On this drone's landing gear, each ground skid is a straight tube joined at both ends to a leg that curves upward. Please design the joint.

Both tubes are aluminium, 25 mm outside with a 2 mm wall, on one axis, with their ends 28 mm apart. Each has one 4.2 mm hole in its upper side, 14 mm from its end, for an M4 screw. The axis runs 21 mm above the ground while the foam feet are unloaded, and the joint mustn't touch a flat floor then.

In a 3 g landing the legs try to spread, and pull the joint apart with up to 370 N. The gear must come apart for repair in the field. Mud, stubble and spray chemicals get everywhere. 1,600 a year.

Everything about this joint is round, so it is turned from 6061-T6 bar, and only the two screw holes are made across it.

A 20.8 mm spigot, 28 mm long, enters each tube's 21 mm bore. The 34 mm collar between them fills the 28 mm gap, so both tubes butt against a shoulder and the screws carry no push. At 17 mm radius the collar clears the floor by 4 mm. Its edges are chamfered by 1.5 mm.

A 13 mm bore runs right through and saves weight. It leaves a 3.9 mm wall, enough for over five turns of an M4 thread. One screw a side holds the pull: 370 N is 48 MPa on its core, and 46 MPa where it bears on the tube's 2 mm wall. With its two screws out, the joint pulls apart for repair. The part is tumbled and anodised.

CAD program (FreeCAD, mm):

```python
"""Skid coupler. Its origin is the middle of the collar; z runs along the tubes' axis, and +x is the upper side, where the screws go in."""

import FreeCAD as App
import Part
from FreeCAD import Vector

X = Vector(1, 0, 0)
Z = Vector(0, 0, 1)
SIDES = (1, -1)
LEG_D = 25
LEG_WALL = 2
COUPLER_D = 34
COUPLER_L = 28
COUPLER_SPIGOT = 28
COUPLER_SCREW = 28


def turned(profile):
    """Revolves (radius, height) corners about an upright axis."""
    points = [Vector(r, 0, z) for r, z in profile]
    face = Part.Face(Part.makePolygon(points + points[:1]))
    return face.revolve(Vector(0, 0, 0), Z, 360)


def drill(shape, bores):
    """Holes from their mouths."""
    tools = [Part.makeCylinder(d / 2, depth + 2, at - along, along) for at, along, d, depth in bores]
    return shape.cut(tools)


_plug, _tip = LEG_D / 2 - LEG_WALL - 0.1, COUPLER_L / 2 + COUPLER_SPIGOT
_half = [(COUPLER_D / 2, COUPLER_L / 2 - 1.5), (COUPLER_D / 2 - 1.5, COUPLER_L / 2), (_plug, COUPLER_L / 2), (_plug, _tip - 1), (_plug - 1, _tip), (6.5, _tip)]
COUPLER_PROFILE = [(r, -z) for r, z in reversed(_half)] + _half
COUPLER_BORES = [(Vector(_plug, 0, end * COUPLER_SCREW), -X, 4, 4.5) for end in SIDES]  # at, along, d, depth


def make_skid_coupler():
    return drill(turned(COUPLER_PROFILE), COUPLER_BORES)


result = make_skid_coupler()
Part.show(result)
```
